The floor of a small fighting robot's chest carries the 0.9 kg upper body on the waist servo, which can stall at 2.0 N m; one is needed a year. Measured from the middle of its underside (x across, y back, z up), the waist axis is at y 5, with a disc horn 22 mm across and 2 thick whose underside lies at z 4 round a 9 mm hub; on its 17 mm circle it has four M2 threads at 45 degrees and 2 mm holes fore and aft. The side walls stand at x ±44, with M2 screws at y −16, 0 and 16 and a 2 mm dowel at y 8, the back wall at y 28 has M3 screws at x ±20, all at z 3, and six M3 threaded spacers stand on z 6 at x ±36, y −23, 7 and 22, while the pelvis passes 4.5 mm below.

The plate has to turn with the horn and hold three walls by its edges, so it is 6 mm acetal, milled, 88 × 56 mm. That thickness leaves 1.5 mm of wall on each side of an M3 thread in the back edge.

The horn is let 2 mm into the top, which leaves 4 mm under it. Four M2 screws from below clamp it, with their heads sunk 2 mm. Acetal creeps under them, so two pressed dowels 17 mm apart take the torque: 2.0 / 0.017 = 118 N each, or 15 MPa on 2 × 4 mm of plate.

The spacer screws also come from below. Their counterbores are only 1.6 deep, which leaves 4.4 mm under the heads, and the 4.5 mm gap to the pelvis has room for what stands proud.

The M2 edge threads are 5.4 deep for screws that bite 4.6. A dowel hole in each side edge lines up the wall before its screws are tightened.

The part in FreeCAD (millimetres):

```python
"""Torso floor."""

import math
import FreeCAD as App
import Part
from FreeCAD import Vector

X, Y, Z = Vector(1, 0, 0), Vector(0, 1, 0), Vector(0, 0, 1)
PLATE, THIN = 6, 3  # acetal sheet, and the same thinned
LEAD_IN = 0.3
CLEAR = {2: 2.2, 2.5: 2.7, 3: 3.2}
PITCH = {2: 0.4, 2.5: 0.45, 3: 0.5}
TAP_DRILL = {2: 1.6, 2.5: 2.05, 3: 2.5}
COUNTERBORE = {2: 4.4, 3: 6.2}
SUNK_THIN = 1.6  # depth of a shallow counterbore
DOWEL_L = 6
DOWEL_SEAT = 1.97
DOWEL_HOLE = 2.05
HORN_D, HORN_T, HORN_FACE, HORN_CIRCLE = 22, 2, 16.5, 17
HUB_D = 9
HORN_UNDER = HORN_FACE - HORN_T
TORSO_W = 94
TORSO_D = 56
TORSO_Y = -5
TORSO_SCREWS = (-16, 0, 16)
TORSO_DOWEL = 8
BACK_SCREW_X = 20
SPACER_X = 36
SPACER_YS = (-23, 7)
POST_Y = 22  # the rear pair of spacers


def grid(x, dx, dy):
    return [(x + i * dx / 2, j * dy / 2) for i in (-1, 1) for j in (-1, 1)]


AXIS = [(0, 0)]
HORN_TAPS = grid(0, HORN_CIRCLE / math.sqrt(2), HORN_CIRCLE / math.sqrt(2))
HORN_PAIR = [(k * HORN_CIRCLE / 2, 0) for k in (-1, 1)]  # for the two dowels
TORSO_IN = TORSO_W / 2 - THIN
SPACERS = [(x, y) for y in SPACER_YS for x in (-SPACER_X, SPACER_X)]
POSTS = [(-SPACER_X, POST_Y), (SPACER_X, POST_Y)]


def cut_all(shape, tools):
    for tool in tools:
        shape = shape.cut(tool)
    return shape


def bore(shape, points, d, z0, z1, on=App.Placement(), lead=0):
    """Round holes from their mouth at z0 to z1."""
    way = on.Rotation.multVec(Vector(0, 0, math.copysign(1, z1 - z0)))
    mouths = [on.multVec(Vector(x, y, z0)) for x, y in points]
    shape = cut_all(shape, [Part.makeCylinder(d / 2, abs(z1 - z0), p, way) for p in mouths])
    if lead:
        shape = cut_all(shape, [Part.makeCone(d / 2 + lead, d / 2, lead, p, way) for p in mouths])
    return shape


def tapped(shape, points, way, d, grip):
    """Blind threads in the face that looks along way, for screws that go in by grip."""
    thread = grip + 2 * PITCH[d]
    for p in points:
        shape = shape.cut(Part.makeCylinder(d / 2, thread, p, -way))
        shape = shape.cut(Part.makeCylinder(TAP_DRILL[d] / 2, thread + 2 * PITCH[d], p, -way))
    return shape


def dowel_hole(shape, point, way):
    """In the edge that looks along way, for the dowel that locates the plate screwed to it."""
    return shape.cut(Part.makeCylinder(DOWEL_HOLE / 2, DOWEL_L / 2 + 0.5, point, -way))


def sunk(shape, points, d, z0, z1, depth):
    """Holes for screws whose heads are let into the face at z0, by depth."""
    shape = bore(shape, points, CLEAR[d], z0, z1)
    return bore(shape, points, COUNTERBORE[d], z0, z0 + math.copysign(depth, z1 - z0))


def horn_seat(shape, z0, z1, on):
    """The hub is the pilot, and four screws from behind hold the horn, which is let in where the plate reaches past its underside.
    Acetal creeps under the screws, so there two dowels carry the torque: 120 N each at stall."""
    shape = bore(shape, AXIS, HORN_D + 0.2, z1, HORN_UNDER, on)
    shape = bore(shape, AXIS, HUB_D + 0.1, HORN_UNDER, z0, on, LEAD_IN)
    shape = bore(shape, HORN_TAPS, CLEAR[2], HORN_UNDER, z0, on)
    shape = bore(shape, HORN_TAPS, COUNTERBORE[2], z0, z0 + HORN_T, on)
    return bore(shape, HORN_PAIR, DOWEL_SEAT, HORN_UNDER, z0, on)


def torso_deck():
    """The plate: x across, y to the back, with threads for the side walls and the back wall."""
    deck = Part.makeBox(2 * TORSO_IN, TORSO_D, PLATE, Vector(-TORSO_IN, -TORSO_D / 2, 0))
    for s in (-1, 1):
        deck = tapped(deck, [Vector(s * TORSO_IN, y, PLATE / 2) for y in TORSO_SCREWS], X * s, 2, 4.6)
        deck = dowel_hole(deck, Vector(s * TORSO_IN, TORSO_DOWEL, PLATE / 2), X * s)
    return tapped(deck, [Vector(s * BACK_SCREW_X, TORSO_D / 2, PLATE / 2) for s in (-1, 1)], Y, 3, 6)


part = torso_deck()
horn = App.Placement(Vector(0, -TORSO_Y, PLATE - HORN_FACE), App.Rotation(Z, 90))
part = horn_seat(part, HORN_FACE - PLATE, HORN_FACE, horn)
part = sunk(part, SPACERS + POSTS, 3, 0, PLATE, SUNK_THIN)

result = part.removeSplitter()
Part.show(result)
```
